A planetary reducer with a 52 mm square flange drives a pinion through an upright bracket plate, and its flange must stand 10 mm behind that plate for the pinion to line up with its rack. This piece fills the gap: the reducer's 35 mm pilot, 12.5 mm long, has to pass through it and still centre in the bracket plate's own bore, and four M4 screws on a 60 mm circle run from the bracket into the reducer. It carries the pinion's peak reaction of 4.75 N m in dry air, and 300 are needed a year.

Flat, parallel faces matter most here, because any tilt goes straight into the tooth contact. I mill the piece from 6061 flat bar, 10 mm thick, and bore it.

The bore is 35 mm to H7 right through, so the pilot centres this plate and then enters the bracket by the remaining 2.5 mm. One pilot locates all three pieces, and no dowels are needed. A 0.3 mm lead-in on the reducer's side helps the pilot start.

The four holes are plain 4.5 mm clearance, since the threads are in the reducer. The torque puts only 4.75 / 0.03 / 4 = 40 N across each screw, which the clamped faces hold by friction.

At 62 x 64 mm the outline backs the whole 52 mm flange, with 5 mm over at the sides and 6 mm above and below.

The part in FreeCAD (millimetres):

```python
"""Reducer plate."""

import FreeCAD as App
import Part
from FreeCAD import Vector

CLEAR = {3: 3.4, 4: 4.5, 5: 5.5, 6: 6.6}
SEAT_LEAD = 0.3


def grid(xs, ys):
    return [(x, y) for x in xs for y in ys]


def both(v):
    return (-v, v)


def rectangle(x0, x1, y0, y1, r, height):
    """A block on z = 0 with its upright edges rounded."""
    block = Part.makeBox(x1 - x0, y1 - y0, height, Vector(x0, y0, 0))
    upright = [e for e in block.Edges if e.BoundBox.ZLength > height / 2]
    return block.makeFillet(r, upright)


SPACER_T = 10
REDUCER_PILOT = 35
REDUCER_HOLES = grid(both(21.2), both(21.2))  # M4, 60 mm circle


def drilled(places, d, depth):
    return [Part.makeCylinder(d / 2, depth, Vector(x, y, 0)) for x, y in places]


def coned(places, d, mouth):
    return [
        Part.makeCone(mouth / 2, d / 2 - 0.2, (mouth - d) / 2 + 0.2, Vector(x, y, 0))
        for x, y in places
    ]


plate = rectangle(-31, 31, -32, 32, 2, SPACER_T)
plate = plate.cut(drilled([(0, 0)], REDUCER_PILOT, SPACER_T))  # H7
plate = plate.cut(coned([(0, 0)], REDUCER_PILOT, REDUCER_PILOT + 2 * SEAT_LEAD))
plate = plate.cut(drilled(REDUCER_HOLES, CLEAR[4], SPACER_T))

result = plate.removeSplitter()
Part.show(result)
```
